- In the slip clutch of a camera's pan drive, a disc spring presses a gear between two bronze washers. This piece lies between the upper washer and the spring. It must stop a slipping gear from turning the spring and its nut.
- Spindle: 16 mm, with a flat 7.25 mm from its axis that runs up to its top.
- Washer below: 16 × 24 mm.
- Spring above: bears on a 31.5 mm circle with 580 N.
- Height: 8 mm from the washer to the ceiling, of which spring and nut need 5.35 mm.
- A pinion's hub passes 20.5 mm from the axis.
- The clutch slips at 1.4 N m; half of that reaches this piece.
- 40 a year, in a closed housing.

What turns the spring and nut is friction from the washer, so the plate has to be locked to the spindle yet free to slide along it. A D-shaped hole does both: 16.2 mm round, with its flat 7.35 mm from the axis, 0.1 mm clear all round.

The spring presses at 31.5 mm but the washer supports only to 24 mm, so the rim overhangs and bends. I make the plate 32 mm across, to carry the spring's whole edge, and 1.5 mm thick. Nothing holds its middle down, so it dishes as a ring, under a moment of 580 N × 3.75 mm / 2π = 346 N mm. The bending stress is highest round the hole, at about 167 MPa. 304 stainless yields at about 210 MPa, so the plate holds, with a fifth in hand. The plate stays clear of the pinion's hub and leaves over 1 mm of height free.

A flat profile with one odd hole is a laser job. Tumbling takes off the burrs, which would otherwise score the bronze. Stainless needs no coating that could rub off into the clutch.

CAD program (build123d, mm):

```python
"""Clutch plate. Lies on the spindle's flat, so that a slipping gear doesn't turn spring and nut."""

from build123d import *

ON_BASE = (Align.CENTER, Align.CENTER, Align.MIN)


def disc(diameter, z0, z1, mode=Mode.ADD):
    with Locations((0, 0, z0)):
        Cylinder(diameter / 2, z1 - z0, align=ON_BASE, mode=mode)


def panel(u, v, radius=0, mode=Mode.ADD):
    """A rectangle of a sketch between pairs of coordinates."""
    with Locations((sum(u) / 2, sum(v) / 2)):
        if radius:
            RectangleRounded(abs(u[1] - u[0]), abs(v[1] - v[0]), radius, mode=mode)
        else:
            Rectangle(abs(u[1] - u[0]), abs(v[1] - v[0]), mode=mode)


PAN_GEAR_BORE = 16
CLUTCH_PLATE = (32, 1.5)
SPINDLE_FLAT = 7.25

bore = PAN_GEAR_BORE / 2 + 0.1
with BuildPart() as plate:
    with BuildSketch() as hole:
        Circle(bore)
        panel((SPINDLE_FLAT + 0.1, 2 * bore), (-bore, bore), mode=Mode.SUBTRACT)
    disc(CLUTCH_PLATE[0], 0, CLUTCH_PLATE[1])
    extrude(hole.sketch, amount=CLUTCH_PLATE[1], mode=Mode.SUBTRACT)

result = plate.part
```
